A saddle plate 400 wide runs across a gantry, and a cable chain 100 wide and 36 high follows it; this part carries the chain's moving end and covers the cables where they turn towards a second, upright chain on the saddle's other side. Taking the saddle's back face, its middle and its top edge as datum, the first chain's middle lies 177 behind the face and 42 above the edge, and it arrives from the machine's front and ends 90 short of the saddle's middle; the second chain's middle is 192 to the rear of it, and its cables cross over the top edge, from 149 to 235 to the rear. The chain's end weighs about 20 N and pulls with 50 N when the saddle accelerates, among chips and oil mist; 25 a year.

The chain's end hangs well behind the saddle, so I bend a hood out of one sheet: a leg down the saddle's face, a roof 237 wide and a skirt 73 high outside the chain. The end link's bracket hangs from the roof by two screws 60 apart, so no separate arm is needed. DC01, 2 thick, laser cut, bent and powder coated, suits 25 a year.

The roof's underside is 26 above the chain and the skirt is 8 beside it. A 22 lip comes down at the front and still passes 6 over the chain; below it the front stays open, 125 wide between leg and chain. Towards the rear the leg is cut away for 108, up to 70 above the saddle's edge, and the cables cross there. Roof, skirt and cut end 236 to the rear, 1 past the outermost cable; a roof that ended at 228 would leave it 7 bare.

That leaves 218 of leg to carry the overhang: 20 N × 177 for the chain and 20 N × 117 for the hood itself, on 218 by 2, give 40 MPa. The chain's pull of 50 N, also 177 out, twists the leg with 8850 N mm; that is 30 MPa in shear and makes 66 MPa in all, where DC01 may yield from 140.

Two M6 screws, 116 apart, hold the leg to the saddle. Their heads alone would gather the 5880 N mm of the overhang, each on some 30 of the sheet's width: nearly 150 MPa from the weight alone, which is too much. So a loose flat steel bar 218 × 20 × 5, zinc plated, lies under both heads and clamps the leg over its whole width. Its two 6.6 holes lie on its middle line, 32 and 148 from its front end. The 70 of bar behind the rear screw takes 70/218 of the moment, 1890 N mm, as twist: some 13 MPa. The screws are 16 long and reach 9 into the saddle.

CAD program (CadQuery, mm):

```python
"""Cable box.

The saddle's back face is at x = -162, its middle at y = 0 and its top edge at z = 1620; +x points behind the saddle, +y to the machine's rear.
The Y chain is the first chain, the Z chain the second, upright one.
"""

import cadquery as cq

CLEARANCE = {6: 6.6}
SHEET = 2
BEND = 2  # inside radius
SADDLE_FACE = -162
SADDLE_Z = (1215, 1620)
Y_CHAIN_X = 15
CABLE_BOX = ((SADDLE_FACE, 75), (-100, 236), (1635, 1708))  # the outermost cable reaches 235 to the rear

(left, right), (front, rear), (low, top) = CABLE_BOX
bottom = SADDLE_Z[1] - 22
outer = BEND + SHEET

box = (
    cq.Workplane("XZ", origin=(0, rear, 0))
    .moveTo(right, low)
    .lineTo(right, top - outer)
    .tangentArcPoint((-outer, outer))
    .lineTo(left + outer, top)
    .tangentArcPoint((-outer, -outer))
    .lineTo(left, bottom)
    .lineTo(left + SHEET, bottom)
    .lineTo(left + SHEET, top - outer)
    .tangentArcPoint((BEND, BEND))
    .lineTo(right - outer, top - SHEET)
    .tangentArcPoint((BEND, -BEND))
    .lineTo(right - SHEET, low)
    .close()
    .extrude(rear - (front + 10))
)

# lip over the Y chain
lip = (
    cq.Workplane("YZ", origin=(left + 6, 0, 0))
    .moveTo(front + 10, top)
    .lineTo(front + outer, top)
    .tangentArcPoint((-outer, -outer))
    .lineTo(front, top - 22)
    .lineTo(front + SHEET, top - 22)
    .lineTo(front + SHEET, top - outer)
    .tangentArcPoint((BEND, BEND))
    .lineTo(front + 10, top - SHEET)
    .close()
    .extrude((right - 6) - (left + 6))
)
box = box.union(lip)

# the cables' way to the Z chain
cable_way = cq.Workplane("XY", origin=(left, 128, bottom)).box(
    SHEET, rear - 128, top - 18 - bottom, centered=False
)
box = box.cut(cable_way)

# clearance holes for the screws into the saddle
saddle_holes = (
    cq.Workplane("YZ", origin=(left, 0, 1608))
    .pushPoints([(-58, 0), (58, 0)])
    .circle(CLEARANCE[6] / 2)
    .extrude(SHEET)
)
box = box.cut(saddle_holes)

# clearance holes for the Y chain's anchor
anchor_holes = (
    cq.Workplane("XY", origin=(Y_CHAIN_X, front + 32, top - SHEET))
    .pushPoints([(-30, 0), (30, 0)])
    .circle(CLEARANCE[6] / 2)
    .extrude(SHEET)
)
box = box.cut(anchor_holes)

result = box
```
